- Purpose: join the ends of three motor phases into a star point.
- Datum: motor axis; 0° points to the middle phase rod, and angles run clockwise seen from the gear case; z = 0 is the end face of the winding, positive away from it.
- Winding: 480 bare copper hairpin ends in a ring from radius 77 to 106 mm. The 12 ends to be joined, four a phase, lie between 28° and 68°, among others that the link must not touch.
- Phase rods: live, 12 mm across, at radius 97 mm on 0° and radius 101 mm on ±16°. The link must not touch them.
- Gear case: earthed metal at z = 8 mm.
- Current: 240 A continuous a phase, 590 A for 30 s.
- It is sprayed with oil near 100 °C, and shakes with the winding.
- One a motor, 150,000 a year.

The link carries one phase's current at most through any section, 240 A continuously. A copper plate 25 mm wide and 3 mm thick gives 75 mm², so 240/75 = 3.2 A/mm², and 7.9 A/mm² for the 30 s peak. The oil spray cools it as well.

I blank it from ETP copper strip. The shape is flat and has one thickness, so one stroke of a die makes it, and tumbling takes off the burr. It stays bare, because it is welded to copper hairpins and a plating would get into the welds.

The outline is an arc from radius 79 to 104 mm, which keeps it 2 mm inside both edges of the winding. It spans 40°, over the ends that it joins, and starts at 28°; that leaves about 15 mm to the nearest phase rod. At 3 mm thick it stands 5 mm clear of the earthed case. The corners are rounded to 3 mm.

A flat link joins every bare end that reaches it. Its span holds about 480 x 40/360 = 53, and only 12 of them belong to the star point; the others would short the winding. So I ask the winding's designer to let only those 12 reach z = 0 under the link and within 5 mm of its edges, and to end the others there at z = -5 mm or lower, the same gap as to the case. The link then stays flat and is welded to the 12 ends alone. It must not go on a winding whose ends are all level.

The part in build123d (millimetres):

```python
"""Neutral link, drawn the other way up from the brief: z = 0 faces the gear case, and z = 3 lies on the winding."""

import math
from functools import cache
from build123d import *

def polar(radius, angle, about=(0, 0)):
    return about[0] + radius * math.cos(math.radians(angle)), about[1] + radius * math.sin(math.radians(angle))


SLOT_R = 77
WINDING_R = (SLOT_R, 106)
NEUTRAL_LINK = 3


def sector(inner, outer, first, last):
    arcs = [[polar(r, a) for a in (first, (first + last) / 2, last)] for r in (outer, inner)]
    return Face(Wire([Edge.make_three_point_arc(*arcs[0]), Edge.make_line(arcs[0][2], arcs[1][2]),
                      Edge.make_three_point_arc(*arcs[1][::-1]), Edge.make_line(arcs[1][0], arcs[0][0])]))


def grown(face, by):
    return Face(face.outer_wire().offset_2d(by))


def rounded(face, radius):
    """The face with round corners; edges too short for the radius vanish in it."""
    if min(edge.length for edge in face.edges()) > 2 * radius:
        return face.fillet_2d(radius, face.vertices())
    return grown(grown(face, -radius), radius)


def prism(face, foot, tip, draft=0, edge=0, true_at=None):
    """A face drawn from level foot to level tip. It narrows toward the tip by draft, where its edge may be rounded,
    and has the face's size at the tip, or at level true_at."""
    way = Vector(0, 0, math.copysign(1, tip - foot))
    solid = Solid.extrude(face.translate((0, 0, foot)), (0, 0, tip - foot))
    if draft:
        sides = solid.faces().filter_by(Plane.XY, reverse=True)
        solid = solid.draft(sides, Plane((0, 0, tip if true_at is None else true_at), z_dir=way), draft)
    if edge:
        solid = solid.fillet(edge, solid.faces().filter_by(Plane.XY).sort_by(Axis((0, 0, 0), way))[-1].edges())
    return solid


def listed(*items):
    return [one for item in items for one in (item if isinstance(item, list) else [item])]


def pad(faces, foot, tip, draft=0, edge=0, on=Plane.XY):
    """Bosses, ribs or plates that have the faces' size at their tip."""
    return [prism(face, foot, tip, draft, edge).move(on.location) for face in listed(faces)]


def join(*features):
    add(listed(*features))


@cache
def make_neutral_link():
    with BuildPart() as link:
        join(pad(rounded(sector(WINDING_R[0] + 2, WINDING_R[1] - 2, 28, 68), 3), 0, NEUTRAL_LINK))
    return link.part


result = make_neutral_link()
```
